Each key of a flat keypad uses a loose metal snap dome, which must stay centred on its contact pads. This part holds it there. With four keys in a product, 6,000 are needed a year.

- Dome: 12.2 mm across its legs, 0.65 mm high at rest, with a flat top 6.5 mm across. It snaps down 0.55 mm and must spring back freely.
- Pads: on a flat circuit board, through which the space under each dome breathes into the case.
- Surroundings: a cell 24 x 17 mm with 2.5 mm corners, 0.4 mm deep, centred on the dome. A cover film lies over it, and any thickness added here lifts that film.
- Load: finger presses, normally about 3.4 N and at worst 20 N.
- Placing must be quick by hand, without measuring.

A thin patch of self-adhesive polyester tape over the dome holds it without loading it. At 0.05 mm it adds little to the key's height and bends easily with the snap.

The patch is 23.5 x 16.5 mm with 2.25 mm corners, 0.25 mm smaller all round than the cell. The cell therefore locates the patch, with no marks to follow, and the patch holds the dome where it was laid on its pads.

It is die cut flat. Once pressed down, it lies on the dome's 6.5 mm top and slopes to the board on a circle about 16 mm across. That leaves nearly 4 mm stuck down at each end of the long side, which is why the patch is oblong. Its edges are free of the cell walls, so the tape draws in as it is laid and stays slack over the dome instead of pulling on it. The patch closes the dome in all round, so the air under it comes and goes through the board; without that way out it would cushion the snap.

CAD program (build123d, mm):

```python
"""Dome retainer. Tapes one dome down on its pads. The spacer's cell locates it; its edges are free, so it draws in and lies slack."""

from build123d import *

RETAINER_T = 0.05
WINDOW_R = 2.5
CELL, CELL_PLAY = (24, 17), 0.25  # each key's opening in the spacer, with bonded webs between
DOME_T = 0.1
DOME_TOP = 6.5
KEY_STROKE = 0.55
LIFT_D = 16  # a dome stands proud of the spacer, and lifts retainer and overlay so far across
RETAINER = tuple(side - 2 * CELL_PLAY for side in CELL)
DOME_H = KEY_STROKE + DOME_T
UP = (Align.CENTER, Align.CENTER, Align.MIN)
size = RETAINER
radius = WINDOW_R - CELL_PLAY
thickness = RETAINER_T
domes = [(0, 0)]
lift = DOME_H

with BuildPart() as film:
    with BuildSketch():
        RectangleRounded(*size, radius)
    extrude(amount=thickness)
    for z, mode in ((thickness, Mode.ADD), (0, Mode.SUBTRACT)):
        with Locations(*[(x, y, z) for x, y in domes]):
            Cone(LIFT_D / 2, DOME_TOP / 2, lift, align=UP, mode=mode)

result = film.part
```
